An optical fork must tell an analyzer's controller when any of 36 sample places, 10° apart, has arrived, and which one is home; this part turns with the carousel and gives the fork its signal. It goes on a pulley's flat upper face, which has a 16 mm spigot and three M3 threads, 120° apart on a 13 mm radius; home belongs at the thread in line with the pulley's set screw. The fork's slot is 5 mm high, its middle lies about 0.4 mm above that face, its light crosses 41.5 mm from the axis and its closed end is at 47.5 mm; the carousel turns at up to 180°/s in damp air, and 200 are needed a year.

The fork needs light and dark at exact angles, and nothing loads the part, so it is a thin flat disc with windows. Laser cutting makes the outline, bore and windows in one run, so they are true to each other without a stamping tool. Stainless 304, 0.76 mm thick, is opaque, stays flat over the overhang and does not rust. It leaves about 2.1 mm above and below in the slot.

The disc is 92 mm across, 1.5 mm short of the slot's closed end. There are 36 windows, 5 mm long and centred on 41.5 mm. Of these, 35 are 1.5 mm wide; at full speed the light passes for 11.5 ms, which is easy to read. The last is 3 mm wide and marks home, so a second sensor is not needed. The 16.2 mm bore centres on the spigot, and three 3.4 mm holes take the screws.

With all three holes 120° apart, the disc could also be screwed on with home 120°, or 12 sample places, off, and the probe would then draw from the wrong tube. So one of the two holes away from home stands 10° further round its circle, 130° anticlockwise from home as seen from above. With home 120° off either way, two holes then miss their threads by 2.3 mm, and a screw has only 0.2 mm of play all round, so the disc goes on one way only. The pulley's designer is asked to move the thread under that hole by the same 10°, on the same 13 mm radius.

The model, in CadQuery:

```python
"""Carousel disc."""

import math
import cadquery as cq


def polar(r, angle, about=(0, 0)):
    return (about[0] + r * math.cos(math.radians(angle)), about[1] + r * math.sin(math.radians(angle)))


SHIM = 0.76
CLEAR = {2.5: 2.9, 3: 3.4, 4: 4.5, 5: 5.5}
SAMPLES = 36
CAROUSEL_DISC_R = 46
DISC_SCREWS = [polar(13, a) for a in (0, 130, 240)]  # not evenly spaced, so that the disc goes on one way only; the pulley's thread at 120 must move to 130 to match


radius = CAROUSEL_DISC_R
bore = 16.2
screws = DISC_SCREWS
windows = SAMPLES
width = 1.5

result = (
    cq.Workplane("XY")
    .circle(radius)
    .extrude(SHIM)
    .faces(">Z")
    .workplane()
    .hole(bore)
    .pushPoints(screws)
    .hole(CLEAR[3])
    .polarArray(radius - 4.5, 0, 360, windows)
    .rect(5, width)
    .cutThruAll()
    .pushPoints([(radius - 4.5, 0)])
    .rect(5, 2 * width)
    .cutThruAll()
)
```
